One side of a robot's tilting wrist turns on this part, while a small drive shaft runs through it. Distances are along the pitch axis from the wrist centre.

- Wrist housing: face at 59 mm, pilot bore 36 mm reaching in to 34 mm, where a wider room begins; four M5 threads on a 47 mm circle.
- Outside: the fork's thin bearing, 60 × 78 × 10 mm, from 66 to 76 mm. Take its load as 1 kN, the whole weight of fork and payload.
- Inside: two ball bearings, 12 × 28 × 8 mm, at 28 to 36 and 68 to 76 mm, already pressed on the shaft. They must slide in and be held.
- A gear, 90 mm across, turns from 81 mm outward. It is pressed on the shaft before the unit goes in, and has four 14 mm holes on a 47 mm circle, through which screws can be reached.
- Shaft, bearings and sleeve should go in as one unit. 300 a year.

Both bearings share one axis, so one turned sleeve carries them, with its seats ground in line. C45 is enough: 1 kN acts only 12 mm from the housing's face.

The sleeve runs from 26 to 79 mm. Its inner end, 35.96 mm across, fits the housing's pilot. At 59 mm it steps out to 60.02 mm, which makes the face that bears on the housing and, further out, the press seat for the fork's bearing. A 65 mm collar at the outer end stops that bearing at 76 mm.

Inside, a bore of 28.01 mm lets the small bearings slide in by hand. They meet a 24 mm shoulder at 28 mm, and a circlip in a groove at 76 mm keeps them there, so the shaft can be built up on a bench.

Four M5 screws pass lengthwise between bore and seat. Their heads are sunk 5.5 mm, below the end face and so clear of the gear. They go in through the gear's four holes, once the shaft is turned to bring these in line.

The model, in CadQuery:

```python
"""Pivot sleeve. Carries the fork's bearing outside and the upper cross shaft inside."""

import cadquery as cq

SLIP = 0.04
TIGHT = 0.02  # a press fit, on the shaft
LEAD = 0.4  # lead-in chamfer
CLEAR = {3: 3.4, 4: 4.5, 5: 5.5, 6: 6.6, 8: 9, 10: 11, 12: 13.5, 16: 17.5, 20: 22}
SPOT = {5: 10, 6: 11, 8: 15, 10: 18, 12: 20, 16: 26, 20: 33}  # counterbores

B6001 = (12, 28, 8)
B6812 = (60, 78, 10)
CLIP_28 = (29.4, 1.3, 1.2, 2.9)
RING_SLIP = 0.01
CROSS_BEARINGS = (28, 68)
WRIST_HALF = 59
SLEEVE_PILOT = 36
SLEEVE_ENDS = (26, 79)
PIVOT_BEARING = 66

CROSS_CLIP = CROSS_BEARINGS[1] + B6001[2]
PIVOT_HEADS = SLEEVE_ENDS[1] - 5.5

low, high = SLEEVE_ENDS
shoulder = PIVOT_BEARING + B6812[2]
pilot_r = (SLEEVE_PILOT - SLIP) / 2
seat_r = (B6812[0] + TIGHT) / 2
rim_r = 65 / 2
bore_r = (B6001[1] + RING_SLIP) / 2
lip_r = 24 / 2

sleeve = (
    cq.Workplane("XZ")
    .polyline([
        (lip_r + LEAD, low),
        (pilot_r - LEAD, low),
        (pilot_r, low + LEAD),
        (pilot_r, WRIST_HALF),
        (seat_r - LEAD, WRIST_HALF),
        (seat_r, WRIST_HALF + LEAD),
        (seat_r, shoulder),
        (rim_r - LEAD, shoulder),
        (rim_r, shoulder + LEAD),
        (rim_r, high - LEAD),
        (rim_r - LEAD, high),
        (bore_r + LEAD, high),
        (bore_r, high - LEAD),
        (bore_r, CROSS_BEARINGS[0]),
        (lip_r + LEAD, CROSS_BEARINGS[0]),
        (lip_r, CROSS_BEARINGS[0] - LEAD),
        (lip_r, low + LEAD),
    ])
    .close()
    .revolve(360, (0, 0, 0), (0, 1, 0))  # m5
)

# A circlip groove
groove = cq.Workplane("XY", origin=(0, 0, CROSS_CLIP)).circle(CLIP_28[0] / 2).extrude(CLIP_28[1])
sleeve = sleeve.cut(groove)

sleeve = (
    sleeve.faces(">Z")
    .workplane(origin=(0, 0, high))
    .polarArray(23.5, 45, 360, 4)
    .cboreHole(CLEAR[5], SPOT[5], high - PIVOT_HEADS)
)

result = sleeve
```
